The last link of a toy arm anchors the cord that curls it. Measure from the arm's centreline, x = 0 at its only hinge: an upright knurled pin, 1.5 mm thick, at y = -1.8. The neighbour's eye there is 2.8 mm wide with a radius of 1.75, and the link folds 96° toward +y and 97° back. The 2 mm cord arrives 3.3 mm from the pin on the +y side. It ends at x = 24.5 in a soft bead: a 4 mm head outside, and a barbed stem 3.2 in diameter (3.4 over the barbs) and 4.5 long inside. The cord pulls with up to 25 N and pushes with about 3. It has to bend as easily at this hinge as at the others, though the arm is thinnest here: 7.1 mm square at the pin, 5.6 at the end. Children may tug at it with 70 N. We need 800,000 a year.

Here the arm is barely wider than hinge and cord together, so most of the shape is about room. The fork has a 3 mm gap and leaves cheeks of about 2 mm. The pin grips in 1.4 mm holes, the upper one blind.

A closed channel would pinch the cord close to the hinge. So for the first 8 mm the channel is open to the front, on the side toward which the arm curls, and the cord can bow out there. It then leads to a 2.5 mm guide on the centreline at x = 20.

From there to the end runs a 3 mm seat for the bead's 3.2 mm stem. The barbs hold it against the 3 N push; the 25 N pull goes through the 4 mm head onto the end face, not through the barbs. The link is moulded in polypropylene, with one slide for the pin's hole, and the end's edges are chamfered by 0.3 mm.

The model, in build123d:

```python
"""Tip link."""

import functools
import math
from build123d import *

DRAFT, SHUT_OFF = 0.7, 3  # degrees: of a wall; of a window's edge, along which steel shuts on steel
PLAY = 0.2  # across a moulded running fit
LEAD_IN = 0.3  # chamfer on bores, pegs and shafts
KNURL_PRESS = 0.1
LINKS = ["Socket", "Shoulder link", "Second link", "Third link", "Fourth link", "Tip link"]
LINK_L = [26.5, 29, 26, 26, 25.5, 24.5]  # hinge to hinge
ARM_ROOT, ARM_TIP = 15, 5.6  # across the flats
CORNER = 0.18  # chamfer, as a part of the width
SEAM_AT, SEAM_W, SEAM_DEPTH = [None, 17, 14.5, 14.5, 13.5, None], 0.7, 0.2  # the line round each middle link
NOTCH = [86, 96, 96, 96, 96]  # degrees: the lift notch on top, then the four curl notches
BACK_STOP = [22, 97, 97, 97, 97]  # degrees past straight: a curled arm still reaches the floor, and the curl hinges fold away from a touch
KNUCKLE = [2.4, 1.75, 1.75, 1.75, 1.75]
TONGUE_W, KNUCKLE_GAP = [6.4, 4.6, 4, 3.4, 2.8], 0.25  # the smallest eye bears 14 MPa under a pull of 70 N
HINGE_PIN_D, HINGE_PIN_L, PIN_COVER = 1.5, [10, 8, 8, 6, 6], 0.85  # knurled, in holes that are blind on top
NOSE_L, NOSE_TOP = 4, 1.2  # the socket's tongue ends in an arc about the hinge: it is the cam for the leaf, and the lift's back stop for 0.4 N m
POCKET_RIM = 0.6  # only the rim of the nose's pocket leans, so that the fork still guides the tongue
LEAF_W, LEAF_T = 5.6, 0.3  # it presses the arm on the floor with 7 to 10 N mm, and gives way when the curl is held
LEAF_TAIL_W = 3.2
LEAF_KNEE = 4.9
LEAF_HELD, LEAF_END, LEAF_LIP = 16.5, 21.5, 0.6  # its grooves, from the lift hinge
LEAF_HEEL = 15.5
LEAF_RISE = 0.5
MOUTH_W, MOUTH_ROOF = [6, 5.2, 4.6, 3.8, 3.2], [3.9, 3.4, 3.1, 3.1, 3.1]  # the channel in each notch; its roof from the arm's middle
GUIDE_AT, GUIDE, FUNNEL_L, FLARE = [17.4, 21, 8, 13, 13, 20], 2.5, 8, 0.25  # each channel narrows to a guide for the tendon
LEVER, SHOULDER_RISE = 3.3, 0.2  # the guides from the next curl hinge; the shoulder's above the arm's middle
RELIEF_L = 8  # the last notch's mouths are open to the front, so that the tendon bends as easily there
SPIGOT_D = 12
SPIGOT_L = 12
O_RING_AT = 9.8
CATCH, SOCKET_LEAD_IN = 0.08, 2  # the socket's groove, into which the O-ring clicks; the cone in its mouth
ROOM_R, THROAT_L = 3.7, 1.2  # the socket's room for the slider's jaws, and the wall at its end
BEAD_STEM_D = 3.2
BEAD_STEM_L = 4.5
MARK_L, MARK_W, MARK_H = 2.6, 0.6, 0.3  # ticks engraved under socket and collar meet when the arm is turned to the angle at which it works
BARB_H = 0.3
BARB_BITE = 0.15
UP = (Align.CENTER, Align.CENTER, Align.MIN)


def tan(degrees):
    return math.tan(math.radians(degrees))


def polar(radius, degrees):
    return Vector(radius * math.cos(math.radians(degrees)), radius * math.sin(math.radians(degrees)))


def pin(d, low, high, mode=Mode.ADD):
    """A journal, seat or pin hole along z, without draft."""
    with Locations((0, 0, low)):
        Cylinder(d / 2, high - low, align=UP, mode=mode)


def rib(length, width, foot, tip, mode=Mode.ADD, lean=DRAFT):
    """A rib or cored slot along z: length by width at its tip; toward its foot it is longer by the draft, and wider by the lean."""
    with BuildPart() as wedge:
        for z, run in ((foot, 2 * abs(tip - foot)), (tip, 0)):
            with BuildSketch(Plane.XY.offset(z)):
                Rectangle(length + run * tan(DRAFT), width + run * tan(lean))
        loft(ruled=True)
    add(wedge.part, mode=mode)


TIP = len(LINKS) - 1
CUT = 30  # how far a notch's outline reaches past the link


def width(n, x=0):
    """Across the flats of link n, x beyond its root."""
    return ARM_ROOT + (ARM_TIP - ARM_ROOT) * (sum(LINK_L[:n]) + x) / sum(LINK_L)


def hinge_plane(j, x=0):
    """Hinge j, from link j to link j + 1: z is its axis and y points into its notch."""
    back = KNUCKLE[j] - width(j + 1) / 2
    return Plane((x, 0, back), (1, 0, 0), (0, -1, 0)) if j == 0 else Plane((x, back, 0), (1, 0, 0), (0, 0, 1))


def along_arm(j, x=0):
    """The same place, with z along the arm and x along the hinge."""
    return hinge_plane(j, x).location * Rot(0, 90, 0)


def arm_section(n, x, less=0):
    """A chamfered square."""
    half = width(n, x) / 2 - less
    flat = half * (1 - 2 * CORNER)
    with BuildSketch(Plane.YZ.offset(x)) as section:
        Polygon(*[Vector(half, way * flat).rotate(Axis.Z, 90 * side) for side in range(4) for way in (-1, 1)], align=None)
    return section.sketch


def root_notch(n):
    """Half a notch at the root of link n. It leaves a fork of two round cheeks."""
    j, r = n - 1, KNUCKLE[n - 1]
    lean, slope = (SHUT_OFF if j == 0 else 0), tan(NOTCH[j] / 2)  # the long land on the shoulder's cheeks leans
    top = r / math.cos(math.radians(lean)) / (1 - slope * tan(lean))
    with BuildPart() as notch:
        with BuildSketch(hinge_plane(j)):
            Polygon(polar(r, 90 + lean), (top * slope, top), polar(CUT, 90 - NOTCH[j] / 2), (-CUT, CUT), (-CUT, -CUT), (-0.3 * r, -CUT), (-0.3 * r, 0), (0, 0), align=None)
            Circle(r, mode=Mode.SUBTRACT)
        extrude(amount=CUT, both=True)
        with Locations(along_arm(j)):
            rib(TONGUE_W[j] + PLAY, CUT, -2 * r, r + KNUCKLE_GAP)
    return notch.part


def end_notch(n):
    """Half a notch at the outer end of link n, with room for the next link's cheeks."""
    gap = KNUCKLE[n] + KNUCKLE_GAP
    with BuildPart() as notch:
        with BuildSketch(hinge_plane(n, LINK_L[n])):
            Polygon((-gap, gap / tan(NOTCH[n] / 2)), (-gap, -CUT), (CUT, -CUT), (CUT, CUT), polar(CUT, 90 + NOTCH[n] / 2), align=None)
        extrude(amount=CUT, both=True)
    return notch.part


def eye_radius(j):
    """The socket's eye is smaller than the cheeks by the leaf that lies under it."""
    return KNUCKLE[j] - (LEAF_T if j == 0 else 0)


def tongue(n):
    """The closed eye at the outer end of link n. The socket's runs on into a nose, whose top is level at the back stop."""
    r, root, reach = eye_radius(n), -KNUCKLE[n] - 2 * KNUCKLE_GAP, KNUCKLE[n] if n else NOSE_L
    with BuildPart() as eye:
        with BuildSketch(hinge_plane(n, LINK_L[n])) as outline:
            Rectangle(-root, 2 * r, align=(Align.MAX, Align.CENTER))
            Circle(r)
            if n == 0:
                top = Vector(0, NOSE_TOP).rotate(Axis.Z, -BACK_STOP[0])
                Polygon((0, -r), Vector(0, -r) + polar(2 * reach, DRAFT), top + polar(2 * reach, -BACK_STOP[0]), top, align=None)
                Circle(reach, mode=Mode.INTERSECT)
                fillet(outline.vertices().sort_by_distance((reach, -r, 0))[0], 0.6)
        extrude(amount=TONGUE_W[n], both=True)
        with BuildSketch(hinge_plane(n, LINK_L[n]) * Rot(90, 0, 0)):  # drafted, with a lead-in for the fork
            half, slim = TONGUE_W[n] / 2, (reach - root) * tan(DRAFT)
            side = [(root, half), (reach - 0.5, half - slim), (reach + 0.1, half - slim - LEAD_IN)]
            Polygon(*[(x, -y) for x, y in side], *side[::-1], align=None)
        extrude(amount=2 * r, both=True, mode=Mode.INTERSECT)
    return eye.part


def pin_top(j):
    """Where hinge j's pin ends, along its axis."""
    return min(HINGE_PIN_L[j] / 2, width(j + 1) / 2 - PIN_COVER)


def pin_holes(n):
    """The pin is tight in the cheeks at the link's root, and free in the eye at its end."""
    with BuildPart() as holes:
        if n > 0:
            with Locations(hinge_plane(n - 1)):
                pin(HINGE_PIN_D - KNURL_PRESS, -ARM_ROOT, pin_top(n - 1))
        if n < TIP:
            with Locations(hinge_plane(n, LINK_L[n])):
                pin(HINGE_PIN_D + PLAY, -ARM_ROOT, TONGUE_W[n] / 2)
    return holes.part


def lane(n):
    """The middle of the tendon's guide in link n, as y and z."""
    return (hinge_plane(n).origin.Y + LEVER if 0 < n < TIP else 0), (SHOULDER_RISE if n == 1 else 0)


def mouth(n, j):
    """The channel of link n in notch j: its spans in y and z."""
    floor = eye_radius(j) + KNUCKLE[j] - width(j + 1) / 2 + 0.05
    if j < n and n in (1, TIP):  # over the nose's stop; down to the bead's level
        floor = lane(n)[1] - GUIDE / 2 - FLARE
    spans = (floor, MOUTH_ROOF[j]), (-MOUTH_W[j] / 2, MOUTH_W[j] / 2)
    return spans[::-1] if j == 0 else spans


def guide(n):
    """Likewise the guide: a slot that holds the tendon toward the curl hinges."""
    y, z = lane(n)
    across = MOUTH_W[n] / 2 - FLARE if n < TIP else GUIDE / 2
    return (y - GUIDE / 2, y + GUIDE / 2), (z - GUIDE / 2 if n == 1 else -across, across)


def passage(*stations):
    """A way through rounded rectangles; each station is x, the spans in y and z, and how much less it is all round."""
    with BuildPart() as way:
        for x, (ys, zs), less in stations:
            with BuildSketch(Plane.YZ.offset(x)):
                with Locations((sum(ys) / 2, sum(zs) / 2)):
                    RectangleRounded(ys[1] - ys[0] - 2 * less, zs[1] - zs[0] - 2 * less, 0.8)
        loft(ruled=True)
    return way.part


def inlet(n):
    """The channel from the root of link n to its guide, with the funnel that leads the tendon in."""
    funnel = GUIDE_AT[n] - FUNNEL_L
    straight = [(funnel, mouth(n, n - 1), funnel * tan(DRAFT))] if n == 1 else []
    with BuildPart() as way:
        add(passage((0, mouth(n, n - 1), 0), *straight, (GUIDE_AT[n], guide(n), 0)))
        if n == TIP:
            with Locations(along_arm(n - 1) * Pos(0, LEVER + GUIDE / 2)):
                rib(GUIDE, GUIDE, 0, RELIEF_L)
    return way.part


def outlet(n):
    """The channel from the guide of link n to its outer end."""
    first = (mouth(n, n), (LINK_L[n] - GUIDE_AT[n]) * tan(DRAFT)) if n == 0 else (guide(n), 0)
    with BuildPart() as way:
        add(passage((GUIDE_AT[n], *first), (LINK_L[n], mouth(n, n), 0)))
        if n == TIP - 1:
            with Locations(along_arm(n, LINK_L[n]) * Pos(0, LEVER + GUIDE / 2)):
                rib(GUIDE, GUIDE, 0, -RELIEF_L)
    return way.part


def on_spigot(x, more=0):
    """A point of the spigot's taper, x beyond the socket's root."""
    return Vector(x, SPIGOT_D / 2 - x * tan(DRAFT) + more)


def socket_bore():
    """The seat on the spigot, and behind it room for the slider's jaws. The ball's collar stops against its end."""
    play, depth, wall = PLAY / 2, SPIGOT_L + 0.3, GUIDE_AT[0] - THROAT_L
    groove = [on_spigot(O_RING_AT + x, play + more) for x, more in ((-1, 0), (-0.5, CATCH), (0.5, CATCH), (1, 0))]
    with BuildPart() as bore:
        with BuildSketch():
            Polygon((0, 0), on_spigot(0, play + 0.5), on_spigot(SOCKET_LEAD_IN, play), *groove, on_spigot(depth, play), (depth + 1.2, ROOM_R + 0.1), (wall, ROOM_R),
                    (wall, GUIDE / 2 + LEAD_IN), (wall + LEAD_IN, GUIDE / 2), (GUIDE_AT[0], GUIDE / 2), (GUIDE_AT[0], 0), align=None)
        revolve(axis=Axis.X)
    return bore.part


def socket_tick():
    with BuildPart() as tick:
        with Locations((0, 0, MARK_H - ARM_ROOT / 2)):
            Box(MARK_L, MARK_W, MARK_H, align=(Align.MIN, Align.CENTER, Align.MAX))
    return tick.part


def bead_seat():
    with BuildPart() as seat:
        with Locations(Plane.YZ.offset(LINK_L[TIP])):
            pin(BEAD_STEM_D - PLAY, -BEAD_STEM_L, 0)
    return seat.part


LEAF_LEVEL = LEAF_KNEE * tan(BACK_STOP[0]) - eye_radius(0) / math.cos(math.radians(BACK_STOP[0])) - LEAF_T
LEAF_PLACE = hinge_plane(0).location * Pos(LEAF_KNEE, LEAF_LEVEL - (LEAF_HEEL - LEAF_KNEE) * tan(LEAF_RISE)) * Rot(-90, 0, 0)


def leaf_room():
    """Under the shoulder: the nose's pocket with the stop for its roof, the leaf's way, and the grooves that hold it."""
    with BuildPart() as room:
        with Locations(along_arm(0) * Pos(0, NOSE_TOP - CUT / 2)):
            rib(TONGUE_W[0] + PLAY, CUT, NOSE_L - 4, NOSE_L + 0.6)
        with Locations(Pos(0, 0, POCKET_RIM - width(1) / 2 - CUT / 2) * Rot(0, 90, 0)):
            rib(CUT, TONGUE_W[0] + PLAY, -KNUCKLE[0], NOSE_L + 0.6, lean=SHUT_OFF)
        with Locations(LEAF_PLACE * Pos(-LEAF_KNEE, 0) * Rot(0, 90, 0)):
            with Locations((-LEAF_T / 2, 0)):
                rib(LEAF_T + PLAY, LEAF_W + 2 * BARB_H, 0, LEAF_HELD)
            with Locations((CUT / 2 - LEAF_T, 0)):
                rib(CUT, LEAF_W - 2 * (LEAF_LIP + (LEAF_END - LEAF_HELD) * tan(SHUT_OFF)), 0, LEAF_END, lean=SHUT_OFF)
        with BuildSketch(LEAF_PLACE * Pos(-LEAF_KNEE, 0)):
            side = [(x, wide / 2 + BARB_H - BARB_BITE) for x, wide in ((LEAF_HELD, LEAF_W), (LEAF_END - 1, LEAF_W), (LEAF_END, LEAF_TAIL_W))]
            Polygon(*[(x, -y) for x, y in side], *side[::-1], align=None)
        extrude(amount=LEAF_T)
    return room.part


@functools.cache
def arm_link(n):
    stations = [(-KNUCKLE[n - 1] - 1 if n else 0, 0), (LINK_L[n], 0)]
    if SEAM_AT[n]:
        stations[1:1] = [(SEAM_AT[n] - SEAM_W / 2, 0), (SEAM_AT[n], SEAM_DEPTH), (SEAM_AT[n] + SEAM_W / 2, 0)]
    with BuildPart() as link:
        loft([arm_section(n, x, less) for x, less in stations], ruled=True)
        if n == TIP:
            chamfer(link.faces().sort_by(Axis.X)[-1].edges(), 0.3)
            add(bead_seat(), mode=Mode.SUBTRACT)
        else:
            add(end_notch(n), mode=Mode.SUBTRACT)
            add(tongue(n))
            add(outlet(n), mode=Mode.SUBTRACT)
        add([root_notch(n), inlet(n)] if n else socket_bore(), mode=Mode.SUBTRACT)
        if n == 0:
            add(socket_tick(), mode=Mode.SUBTRACT)
        if n == 1:
            add(leaf_room(), mode=Mode.SUBTRACT)
        add(pin_holes(n), mode=Mode.SUBTRACT)
    return link.part


result = arm_link(TIP)
```
